On an underwater saw, a hand knob turns on a threaded rod and tightens the wire; the knob pushes against a bar that rests on a fixed pin. Design the bar, 20 a year. Measure from its front face, where the knob's flanged bush bears: that bush is 25 mm outside and enters 10 mm. The knob's 22 mm spigot turns inside it and has a groove 15.5 mm behind the face, by which it must be kept from pulling out. The 16 mm rod, with a 20 mm cross pin, runs in along the axis and must stop against something at 106.5 mm. The fixed pin, 20 mm, crosses the axis at 210.8 mm in a bush 23 mm outside and 30 mm long; there is a 32.4 mm gap for the bar there. A jammed wire pushes along it with 4 kN.

Under the wire's load the bar sees only compression, and the gap at the pin allows 32 mm, so 32 mm square aluminium bar does with its outside left as stock. It is cut to 228 mm and machined from one end and one side.

A 22.5 mm bore lets the rod and its cross pin pass. It is 106.5 mm deep, so its floor is the rod's stop and no extra piece is needed. The mouth is opened to 25 mm for the knob's bush. From below, a hole for an M5 set screw breaks into the bore 15.5 mm from the face; the screw's end stands in the knob's groove and keeps it in.

The pin's bush sits in a 23 mm cross hole, with 4.5 mm left at each side. The weakest section is at the mouth: 32² less the 25 mm bore leaves 533 mm², or 7.5 MPa at 4 kN. Both bushes keep moving parts off the aluminium, whose anodising would soon wear through.

The part in CadQuery (millimetres):

```python
"""Adjuster bar."""

import math
import cadquery as cq

BUSH_SEAT = {16: 18, 20: 23, 22: 25, 25: 28, 32: 36}
BUSH_FLANGE = 1.5
EAR_X = 585
EAR_Y = 457
DRIVE_TIP = (204, -488)
EAR_PIN_D = 20
EYE_W = 32
KNOB_S = 140
KNOB_L = 30
KNOB_SEAT = 22
KNOB_BUSH_L = 11.5
KNOB_GROOVE = 17
ADJUSTER_ROD = 202
ADJUSTER_START = 36
ADJUSTER_TRAVEL = 40
BAR_S = KNOB_S + KNOB_L + BUSH_FLANGE
ADJUSTER_BORE, ADJUSTER_BORE_L = 22.5, ADJUSTER_START + ADJUSTER_ROD + ADJUSTER_TRAVEL - BAR_S

ADJUSTER_L = math.dist(DRIVE_TIP, (EAR_X, -EAR_Y))

length = ADJUSTER_L - BAR_S
bar = (
    cq.Workplane("XY")
    .box(round(length) + 17, EYE_W, EYE_W, centered=(False, True, True))
    .faces(">Z").workplane(origin=(length, 0, 0))
    .hole(BUSH_SEAT[EAR_PIN_D])
    .faces("<X").workplane(origin=(0, 0, 0))
    .hole(ADJUSTER_BORE, ADJUSTER_BORE_L)
    .faces("<X").workplane(origin=(0, 0, 0))
    .hole(BUSH_SEAT[KNOB_SEAT], KNOB_BUSH_L - 1)
    .faces("<Z").workplane(origin=(KNOB_GROOVE - BUSH_FLANGE, 0, 0))
    .hole(5, 7)
)

result = bar
```
